Two keyed 20 mm shafts meet end to end inside a pump's bearing housing: the pump's from below, the hydraulic motor's from above. Join them.
- Datum: the shoulder on the pump's shaft. This shaft ends at 29 mm, and the motor's begins at 31 mm.
- Both have 6 x 6 mm keys. The pump's is 22 mm long, with its middle at 15 mm; the motor's is 25 mm long, with its middle at 46.5 mm.
- Room: a 46 mm bore, 68 mm high from the datum.
- Torque: 38 Nm at most, at 2,800 rpm, always the same way.
- The motor is lifted off upward with the joint still on its shaft, and lowered on again blind.
- 60 a year.

Both shafts are centred by the same housing, so a rigid sleeve will do; a jaw coupling would not fit in a 46 mm bore as easily. Mine is 38 mm outside and 60 mm long, which leaves 4 mm all round and covers 28 mm of the pump's shaft and 30 mm of the motor's.

One keyway runs right through, so it is broached in a single pass and the two keys line up. Above it 6 mm of wall remain. At 38 Nm a key carries 3.8 kN. On the pump's shorter key that is 95 MPa over 16 x 2.5 mm, which C45 bears easily.

An M6 set screw, 46 mm up the sleeve, presses on the motor's key, so the sleeve leaves with the motor. On the pump's side it only slides, and it must stop 1 mm short of the shaft's shoulder: if it landed there before the motor's flange did, the flange screws would press on both shafts' bearings. So it is pushed 30 mm on to the motor's shaft, and no less, before the set screw is tightened. Both mouths are chamfered to help it find the shaft. The outside is zinc-plated, with the fits masked.

The part in OpenSCAD (millimetres):

```openscad
// Pump coupling. Set on the motor's shaft, and sliding on the pump's key. z = 0 is its lower end, 1 mm above the shoulder on the pump's shaft.

$fn = 96;
eps = 0.01;

KEYS = [[20, 6, 6, 3.5], [25, 8, 7, 4], [32, 10, 8, 5], [40, 12, 8, 5]];  // DIN 6885: shaft, width, height, depth in the shaft
SET_SCREW_IN = 14;
PUMP_SHAFT = 20;
SLEEVE_L = 60;
SLEEVE_D = 38;
SET_SCREW_D = 6;

function key(shaft) = [for (k = KEYS) if (k[0] == shaft) k][0];
function key_top(shaft) = shaft / 2 + key(shaft)[2] - key(shaft)[3];
function keyway_reach(shaft) = key_top(shaft) + 0.3;

// The point at a distance from a, towards b.
function towards(a, b, distance) = a + distance * (b - a) / norm(b - a);

// Round piece from [diameter, z, chamfer] corners.
module turned(corners) {
    n = len(corners);
    p = [for (c = corners) [c[0] / 2, c[1]]];
    rotate_extrude()
        polygon([
            for (i = [0 : n - 1])
                each [
                    towards(p[i], p[(i + n - 1) % n], corners[i][2]),
                    towards(p[i], p[(i + 1) % n], corners[i][2])
                ]
        ]);
}

// A DIN 6885 keyway on the +x side of a bore.
module keyway(shaft, low, high) {
    width = key(shaft)[1];
    translate([0, -width / 2, low - eps])
        cube([keyway_reach(shaft), width, high - low + 2 * eps]);
}

difference() {
    turned([
        [PUMP_SHAFT, 0, 0.5],
        [SLEEVE_D, 0, 1],
        [SLEEVE_D, SLEEVE_L, 1],
        [PUMP_SHAFT, SLEEVE_L, 0.5]
    ]);
    keyway(PUMP_SHAFT, 0, SLEEVE_L);
    // set screw over the key
    translate([0, 0, SLEEVE_L - SET_SCREW_IN])
        rotate([0, 90, 0])
            cylinder(d = SET_SCREW_D, h = SLEEVE_D / 2 + eps);
}
```
